- Carries the front end of a syringe barrel in a toy's trunk and lets it swing up and down.
- Datum: the barrel's axis. The barrel's flat end, 13.8 mm across, pushes on this piece with up to 6.4 N.
- From that end a nozzle goes through, 4.5 mm thick at its root. A soft tube is then pushed on, 5.6 mm across at its mouth; it must hold the barrel on the pull.
- To each side, 15.8 to 18.3 mm from the axis, lies a cheek with a slot of 2.4 × 3.7 mm.
- Beyond it, from 18.8 to 21.3 mm, is the trunk's side, with a round 5 mm hole as bearing.
- Built by hand without glue. Indoors, with drops of water.
- One per toy, 20,000 a year.

The barrel's end can seat flat on a plate across its axis, so the ring is laser-cut from 2.5 mm plywood. Its 4.8 mm hole passes the nozzle but stops the 5.6 mm tube. The ring is thus held between barrel and tube, without a clamp.

The body is 22 mm high and 31.6 mm wide, which brings its edges up against the cheeks. From each edge a tab 3.8 mm wide runs out to 21.3 mm, flush with the trunk's outer face. It is pressed through the cheek's slot, 0.1 mm tight each way, and its end turns in the 5 mm hole. Across its corners it measures 4.55 mm, so it swings freely.

At 6.4 N each tab takes 3.2 N. Even without help from the cheek, its root sees 3.2 × 4.25 / 4.0 = 3.4 MPa, which is low for plywood. The tab ends have 0.4 mm chamfers.

The model, in FreeCAD:

```python
"""Trunnion ring. The barrel's end bears on it on the push, and the tube's end on the pull. Its tabs pass through the cheeks and turn in the trunk's sides.

Drawn lying flat: the barrel's axis is z, its end bears on the face at z = 0, and the ring's height runs along x.
"""

import FreeCAD as App
import Part
from FreeCAD import Vector

T = 2.5  # basswood model plywood
LEAD_IN = 0.4  # chamfer on the tabs' ends
CORNER_R = 1.5
PLAY = 0.2  # between the trunk's side and a collar outside it
FREE = 0.5  # where cut sizes add up and nothing can be set
FRONT_SHAFT = 50
COLLAR_L = 3.5
SIDE_Y = FRONT_SHAFT / 2 - COLLAR_L - PLAY - T  # from the barrel's axis to the inner face of the trunk's side; a shaft across the trunk carries a collar outside each side, flush with its end
TRUNNION_TAB = 3.8
RING_H = 22
NOZZLE_HOLE = 4.8  # passes the Luer cone, but not the tube stretched over it
RING_Y = SIDE_Y - FREE - T


def tabs(width, reach):
    """A strip along y whose ends are tabs with a lead-in."""
    x = width / 2
    points = [
        Vector(x, -reach + LEAD_IN, 0),
        Vector(x, reach - LEAD_IN, 0),
        Vector(x - LEAD_IN, reach, 0),
        Vector(-x + LEAD_IN, reach, 0),
        Vector(-x, reach - LEAD_IN, 0),
        Vector(-x, -reach + LEAD_IN, 0),
        Vector(-x + LEAD_IN, -reach, 0),
        Vector(x - LEAD_IN, -reach, 0),
    ]
    strip = Part.Face(Part.makePolygon(points + points[:1]))
    return strip.extrude(Vector(0, 0, T))


def ring(tab, reach, opening):
    """A plate across the barrel's axis, with a tab to each side."""
    plate = Part.makeBox(RING_H, 2 * RING_Y, T, Vector(-RING_H / 2, -RING_Y, 0))
    corners = [e for e in plate.Edges if abs(e.CenterOfMass.z - T / 2) < 0.01]
    plate = plate.makeFillet(CORNER_R, corners)
    return plate.fuse(tabs(tab, reach)).cut(opening).removeSplitter()


opening = Part.makeCylinder(NOZZLE_HOLE / 2, T)

result = ring(TRUNNION_TAB, SIDE_Y + T, opening)
Part.show(result)
```
